Customers bolt their tools to the end of our robot's wrist, and this part gives them the standard face, ISO 9409-1-125-6-M10: Ø160 outside, Ø80 centring bore, six M10 threads and a Ø10 pin hole on Ø125. That face must lie 16 mm ahead of the wrist gearbox's turning output. The output is Ø120 and has nine M8 threads on Ø100, in three evenly spaced groups with 19° from thread to thread, and a Ø10 pin 50 mm from the axis, midway between two groups; the gearbox's fixed case, Ø160, ends 7 mm behind the output's face. Peak torque is 1,500 N·m. Tools are changed often, sometimes in damp halls, and the axis needs a mark or hole for its zero gauge. 2,000 a year.

The standard's M10 threads lie at 62.5 mm radius, across the edge of the output at 60 mm, so a flat 16 mm disc would hang free under most of each. I let the rim reach back 4 mm over the output instead. That centres the part, makes it 20 mm thick there and leaves 3 mm to the fixed case. The last 4 mm take no screw, though, as the output's edge stands 2.5 mm into each M10 hole. A tool screw that goes in more than 16 mm presses on the output and feels tight while the tool is still loose, so the flange drawing that customers get must allow 15 mm at most.

Nine M8 screws, three between each second pair of tool threads, hold it on. At about 29 kN each they grip with 9 × 29 × 0.15 = 39 kN, and the peak torque needs 1,500 / 0.05 = 30 kN. Their heads lie 1 mm below the tool face.

C45 steel stands up to repeated bolting better than aluminium would. It is turned, which makes face, bore and rear seat run true to each other, and then drilled and tapped. Nickel plating resists rust without adding a soft layer to a fitted face. A reamed Ø6 hole in the rim takes the gauge.

The model, in build123d:

```python
"""Tool flange."""

import math
from collections import namedtuple
from build123d import *

FLANGE_X = 215
LEAD = 0.8  # lead-in chamfer
Screw = namedtuple("Screw", "pitch core clear head key sink")
METRIC = {3: Screw(0.5, 2.5, 3.4, 5.5, 2.5, 6.5), 4: Screw(0.7, 3.3, 4.5, 7, 3, 8), 5: Screw(0.8, 4.2, 5.5, 8.5, 4, 10), 6: Screw(1, 5, 6.6, 10, 5, 11), 8: Screw(1.25, 6.8, 9, 13, 6, 15),
          10: Screw(1.5, 8.5, 11, 16, 8, 18), 12: Screw(1.75, 10.2, 13.5, 18, 10, 20), 16: Screw(2, 14, 17.5, 24, 14, 26), 20: Screw(2.5, 17.5, 22, 30, 17, 33), 24: Screw(3, 21, 25, 36, 19, 40)}
Bolts = namedtuple("Bolts", "m length grip spots")  # the heads bear at grip above the joint face
Cut = namedtuple("Cut", "kind name on d depth spots above cored")  # a machined feature, from above its plane to depth below it
CENTRE = ((0, 0),)
WAYS = {"+X": (1, 0, 0), "-X": (-1, 0, 0), "+Y": (0, 1, 0), "-Y": (0, -1, 0), "+Z": (0, 0, 1), "-Z": (0, 0, -1)}


def facing(way, x=0, y=0, z=0):
    """The plane through a point that looks along an axis; its x runs along X, or along Y if it looks along X."""
    return Plane((x, y, z), x_dir=WAYS["+Y" if "X" in way else "+X"], z_dir=WAYS[way])


def polar(radius, angle):
    return radius * math.cos(math.radians(angle)), radius * math.sin(math.radians(angle))


def circle_of(d, count, first=0):
    return [polar(d / 2, first + 360 * k / count) for k in range(count)]


def clusters(d, count, step, first=90):
    """Three arcs of holes, which lie between a reducer's three crankshafts."""
    return [polar(d / 2, first + 120 * k + step * (i - (count - 1) / 2)) for k in range(3) for i in range(count)]


def corners_of(w, h, corner=0, x=0, y=0):
    return [(x + i * w / 2, y + j * h / 2, corner)[:3 if corner else 2] for i, j in ((-1, -1), (1, -1), (1, 1), (-1, 1))]


def recess(name, on, d, depth, cored=0, above=0, spots=CENTRE):
    return [Cut("recess", name, on, d, depth, spots, above, cored)]


def drilled(name, on, spots, d, depth):
    return [Cut("drill", name, on, d, depth, spots, 0, 0)]


def reamed(name, on, spots, d, depth):
    return [Cut("ream", name, on, d, depth, spots, 0, 0)]


def threaded(name, on, spots, m, depth):
    return [Cut("tap", name, on, m, depth, spots, 0, 0)]


def cleared(name, on, bolts, sunk=0):
    """The clearance holes over a joint face, with their counterbores."""
    top, size = on.offset(bolts.grip), METRIC[bolts.m]
    return (recess(name, top, size.sink, 0, above=sunk, spots=bolts.spots) if sunk else []) + drilled(name, top, bolts.spots, size.clear, bolts.grip)


def zero_holes(*planes):
    """Each joint has one on either side. A gauge with two pins enters both only where the axis stands at zero"""
    return [cut for on in planes for cut in reamed("zero hole", on, CENTRE, 6, 8)]


GROOVE_W = 4
DOWEL = 10
Reducer = namedtuple("Reducer", "flange flange_t body body_t spigot spigot_t carrier face bore ratio dowel case_bolts out_bolts")
R6 = Reducer(206, 14, 160, 39, 130, 8, 120, 46, 30, 41, polar(50, 210), Bolts(8, 30, 14, [polar(93, 45 + 90 * k + a) for k in range(4) for a in (-8, 8)]), Bolts(8, 20, 7, clusters(100, 3, 19, 30)))
PILOT_DEPTH = 4
J6_CASE = facing("+X", 153)
J6_OUT = facing("+X", J6_CASE.origin.X + R6.face - FLANGE_X)
FLANGE_D, FLANGE_T, FLANGE_BORE, FLANGE_DOWEL = 160, -J6_OUT.origin.X, 80, (0, 62.5)
TOOL_BOLTS = Bolts(10, 30, 18, circle_of(125, 6))
TOOL_FLANGE = [(FLANGE_BORE / 2, 0), (R6.carrier / 2, 0), (R6.carrier / 2, -PILOT_DEPTH, LEAD), (FLANGE_D / 2, -PILOT_DEPTH, 1), (FLANGE_D / 2, FLANGE_T, 1), (FLANGE_BORE / 2, FLANGE_T, LEAD)]
FLANGE_CUTS = [
    *cleared("carrier bolts", Plane.XY, R6.out_bolts, FLANGE_T - R6.out_bolts.grip),
    *threaded("tool bolts", facing("+Z", z=FLANGE_T), TOOL_BOLTS.spots, TOOL_BOLTS.m, FLANGE_T + PILOT_DEPTH + 3),
    *reamed("tool dowel", facing("+Z", z=FLANGE_T), [FLANGE_DOWEL], DOWEL, 10),
    *reamed("carrier dowel", facing("+Z", z=FLANGE_T), [R6.dowel], DOWEL, FLANGE_T + 1),
    *zero_holes(facing("+Y", 0, FLANGE_D / 2, FLANGE_T / 2)),
]


def chamfered(corners):
    """An outline with its chamfers worked out as corners."""
    out = []
    for before, corner, after in zip([corners[-1], *corners], corners, [*corners[1:], corners[0]]):
        if len(corner) > 2 and corner[2] > 0:
            here = Vector(*corner[:2])
            out += [tuple(here + (Vector(*other[:2]) - here).normalized() * corner[2])[:2] for other in (before, after)]
        else:
            out.append(corner)
    return out


def outline(corners, on=Plane.XY):
    corners = chamfered(corners)
    if sum(a[0] * b[1] - a[1] * b[0] for a, b in zip(corners, corners[1:] + corners[:1])) < 0:
        corners = corners[::-1]
    with BuildSketch(on) as sketch:
        Polygon(*[corner[:2] for corner in corners], align=None)
        for x, y, radius in (corner for corner in corners if len(corner) > 2):
            fillet(sketch.vertices().sort_by_distance((x, y, 0))[0], -radius)
    return sketch.sketch


def discs(d, on=Plane.XY, spots=CENTRE):
    with BuildSketch(on) as sketch:
        with Locations(*spots):
            Circle(d / 2)
    return sketch.sketch


def turned(corners, on=Plane.XY, mode=Mode.ADD):
    """Revolves an outline of (radius, height) corners about the plane's normal."""
    return revolve(outline(corners, Plane(on.origin, x_dir=on.x_dir, z_dir=-on.y_dir)), Axis(on.origin, on.z_dir), mode=mode)


def ring(bore, d, low, high, edge=0):
    return [(r, z, edge) if edge and r else (r, z) for r, z in ((bore / 2, low), (d / 2, low), (d / 2, high), (bore / 2, high))]


def cutters(cut):
    """The room that a machined feature takes."""
    top = cut.on.offset(cut.above)
    if isinstance(cut.d, tuple):
        yield extrude(outline(corners_of(*cut.d), top), -cut.above, mode=Mode.PRIVATE)
    elif cut.kind == "groove":
        yield turned(ring(cut.d - GROOVE_W, cut.d + GROOVE_W, -cut.depth, 0), cut.on, Mode.PRIVATE)
    elif cut.kind in ("seat", "mouth"):
        yield turned([(0, -cut.depth), (cut.d / 2, -cut.depth), (cut.d / 2, -LEAD), (cut.d / 2 + LEAD, 0), (0, 0)], cut.on, Mode.PRIVATE)
    elif cut.kind == "spigot":
        yield turned([(cut.cored / 2, 0), (cut.d / 2, 0), (cut.d / 2, cut.above), (cut.cored / 2 - LEAD, cut.above), (cut.cored / 2, cut.above - LEAD)], cut.on, Mode.PRIVATE)
    elif cut.kind == "back":
        yield turned(ring(cut.cored, cut.d, -cut.depth, 0), cut.on, Mode.PRIVATE)
    else:
        yield extrude(discs(cut.d, top, cut.spots), -cut.above - cut.depth, mode=Mode.PRIVATE)
        if cut.kind == "tap":
            yield extrude(discs(METRIC[cut.d].core, top, cut.spots), -cut.depth - 3 * METRIC[cut.d].pitch, mode=Mode.PRIVATE)


def machine(cuts):
    """Takes the faces, seats and holes of a list off the piece."""
    add([room for cut in cuts for room in cutters(cut)], mode=Mode.SUBTRACT)


with BuildPart() as flange:
    turned(TOOL_FLANGE)
    machine(FLANGE_CUTS)

result = flange.part
```
